- Sweeps dirt off floors and carpet into a robot's suction mouth; three sit on one roller, between bristle rows.
- Datum: roller axis and mid-length.
- Core: plastic tube, 20 mm outside, 15 inside, 162 long.
- For each blade it has 15 holes of 2.8 mm, 10 mm apart, from -70 to 70. They follow a V that turns 90° from the middle to each end.
- Chamber round the roller: 20.3 mm radius. Comb teeth reach in to about 19.2 mm. Hard floor: 20 mm from the axis, not to be beaten.
- 1,200 rpm; a stall pulls 12 N at the tip.
- It must be fitted without glue.
- 900,000 a year.

I need a strip that bends at its tip and stands firm at its root. It tapers from 3.1 mm at the core to 1.4 at the tip, and ends 18.9 mm from the axis. That leaves 1.1 mm over a hard floor and 0.3 to the comb.

EPDM keeps its spring and resists wear and damp. The blade is pressed in a two-part mould whose parting face twists with the V, so a shape that turns 90° from its middle to each end still opens straight.

Fifteen studs button it into the core. Each is 2.74 mm thick and has a barb of 3.6 mm, which squeezes through the hole and opens inside. The shoulder sits 0.25 mm beyond the tube's wall. Spinning asks little of them: 4 g at 14 mm and 1,200 rpm pulls 0.9 N over all fifteen. The 12 N stall is the real load. At a snag only the few nearest studs share it, so their hold has to be tested.

The model, in CadQuery:

```python
"""Roller blade. Barbed studs button it through the core's wall"""

from math import cos, radians, sin
import cadquery as cq


def step(start, length, angle):
    return start[0] + length * cos(radians(angle)), start[1] + length * sin(radians(angle))


RING_WALL = 2.5
ROLLER_R = 19
CORE_D = 20
CORE_L = 162
TWIST = 90
STUDS = range(-70, 71, 10)
STUD_D = 2.8


def row_plane(z, turn=0):
    """At that place along a row of the roller: the plane on the axis whose normal points out through the row."""
    return cq.Plane(
        origin=(0, 0, z),
        xDir=(0, 0, 1),
        normal=(*step((0, 0), 1, turn + TWIST * (abs(z) / (CORE_L / 2) - 0.5)), 0),
    )


def make_row(root, tip, height, anchor, places):
    """One V of the roller: a row that twists back from the middle to both ends, and is anchored in the core's holes."""
    section = [(CORE_D / 2 - 1, -root / 2), (height, -tip / 2), (height, tip / 2), (CORE_D / 2 - 1, root / 2)]
    core = (
        cq.Workplane(cq.Plane(origin=(0, 0, -CORE_L / 2 - 1), xDir=(-1, 0, 0), normal=(0, 0, 1)))
        .circle(CORE_D / 2)
        .extrude(CORE_L + 2)
    )
    row = (
        cq.Workplane("XY")
        .transformed(rotate=(0, 0, -TWIST / 2))
        .polyline(section)
        .close()
        .twistExtrude(CORE_L / 2, TWIST)
        .mirror("XY", union=True)
        .cut(core)
    )
    stud = cq.Workplane("XZ").polyline(anchor).close().revolve(360, (0, 0, 0), (0, 1, 0)).val()
    for z in places:
        row = row.union(cq.Workplane(obj=stud.moved(row_plane(z).location)))
    return row


r, inside = STUD_D / 2 - 0.03, CORE_D / 2 - RING_WALL - 0.25

result = make_row(
    3.3,
    1.4,
    ROLLER_R - 0.1,
    [
        (0, inside - 1.6),
        (r - 0.4, inside - 1.6),
        (r + 0.45, inside - 0.3),
        (r + 0.45, inside),
        (r, inside),
        (r, CORE_D / 2 + 0.5),
        (0, CORE_D / 2 + 0.5),
    ],
    STUDS,
)
```
